Sheets of this one shape build the magnetic core of an eight-pole servo rotor. All sizes are from the shaft axis.

- Shaft seat 23.94 mm in diameter, with a keyway 6.06 mm wide whose floor is 10.5 mm from the axis. The sheets slide on and are bonded.
- Eight magnets in each of two rows, 16 mm wide, flat-backed and 3.5 mm thick, with crowns on a 52 mm circle. They are bonded on and need placing sideways.
- The rows stand 7.5 degrees apart, to cancel cogging, on a single straight keyway.
- Two cores, each 22 mm long, stacked and bonded before they go on the shaft.
- 3.8 N m peak, 4,000 rpm.
- High inertia is welcome.
- 44 mm of core a motor, 30,000 motors a year.

At 0.5 mm a sheet, 44 mm of core takes 88 sheets, or 2.6 million a year. That is work for a progressive die in M400-50A. Bore and outline are cut in one stroke, so they run true to each other.

The outline is an octagon with flats 22.5 mm from the centre, which puts the 3.5 mm magnets' crowns at 26 mm. A rib 0.7 mm high at each corner leaves 16.1 mm for a 16 mm magnet and places it without a fixture.

The 24 mm bore carries an inward key, 6 mm wide and 1.3 mm high. It stands 3.75 degrees off a pole. With one core turned over, the two rows end up 7.5 degrees apart, so a single die serves both.

Four 3 mm holes take the stacking pins. There are no lightening holes, since inertia is wanted.

The model, in FreeCAD:

```python
"""Rotor lamination."""

from math import cos, radians, sin, sqrt, tan
import FreeCAD as App
import Part
from FreeCAD import Vector

CORE_BORE = 24
CORE_KEY_W = 6
CORE_KEY_H = 1.3
POLES, ROW_SKEW = 8, 7.5
SHEET_T = 0.5
CORE_FLAT, CORE_RIB, CORE_PIN_R, CORE_PIN_D = 22.5, 0.7, 16.5, 3
MAGNET_W = 16
MAGNET_PLAY = 0.05
PUNCH_R = 0.3


def polar(r, angle):
    return r * cos(radians(angle)), r * sin(radians(angle))


def swung(corner, angle):
    """A corner (x, y, radius) turned about the origin."""
    c, s = polar(1, angle)
    return (corner[0] * c - corner[1] * s, corner[0] * s + corner[1] * c, corner[2])


def rounding(before, corner, after):
    """Start, middle and end of the arc that rounds a corner (x, y, radius)."""
    at = Vector(corner[0], corner[1], 0)
    back, on = ((Vector(p[0], p[1], 0) - at).normalize() for p in (before, after))
    half, radius = back.getAngle(on) / 2, corner[2]
    return [at + back * (radius / tan(half)), at + (back + on).normalize() * (radius * (1 / sin(half) - 1)), at + on * (radius / tan(half))]


def outline(corners):
    """A face through corners (x, y, radius)."""
    turns = [rounding(corners[k - 2], corners[k - 1], corners[k]) for k in range(len(corners))]
    edges = []
    for last, turn in zip(turns, turns[1:] + turns[:1]):
        edges.append(Part.makeLine(last[-1], turn[0]))
        edges.append(Part.Arc(*turn).toShape())
    return Part.Face(Part.Wire(edges))


def rotor_corners():
    """An octagon with a rib at each corner, which places the magnets."""
    half, top = MAGNET_W / 2 + MAGNET_PLAY, CORE_FLAT + CORE_RIB
    pole = [(top, -half, PUNCH_R), (CORE_FLAT, -half, PUNCH_R), (CORE_FLAT, half, PUNCH_R), (top, half, PUNCH_R)]
    return [swung(corner, 360 * k / POLES) for k in range(POLES) for corner in pole]


def core_bore():
    """Its key stands half the skew off a pole: the rear core is turned over, and that sets the skew of the two rows."""
    r, half = CORE_BORE / 2, CORE_KEY_W / 2
    root, tip = sqrt(r**2 - half**2), r - CORE_KEY_H
    start, end = Vector(root, half, 0), Vector(root, -half, 0)
    low = rounding((root, -half), (tip, -half, PUNCH_R), (tip, half))
    high = rounding((tip, -half), (tip, half, PUNCH_R), (root, half))
    edges = [
        Part.Arc(start, Vector(-r, 0, 0), end).toShape(),
        Part.makeLine(end, low[0]),
        Part.Arc(*low).toShape(),
        Part.makeLine(low[-1], high[0]),
        Part.Arc(*high).toShape(),
        Part.makeLine(high[-1], start),
    ]
    return Part.Face(Part.Wire(edges)).rotated(Vector(0, 0, 0), Vector(0, 0, 1), ROW_SKEW / 2 - 90)


sheet = outline(rotor_corners()).extrude(Vector(0, 0, SHEET_T))
sheet = sheet.cut(core_bore().extrude(Vector(0, 0, SHEET_T)))
for k in range(4):  # for the stacking pins
    sheet = sheet.cut(Part.makeCylinder(CORE_PIN_D / 2, SHEET_T, Vector(*polar(CORE_PIN_R, 90 * k), 0)))

result = sheet
Part.show(result)
```
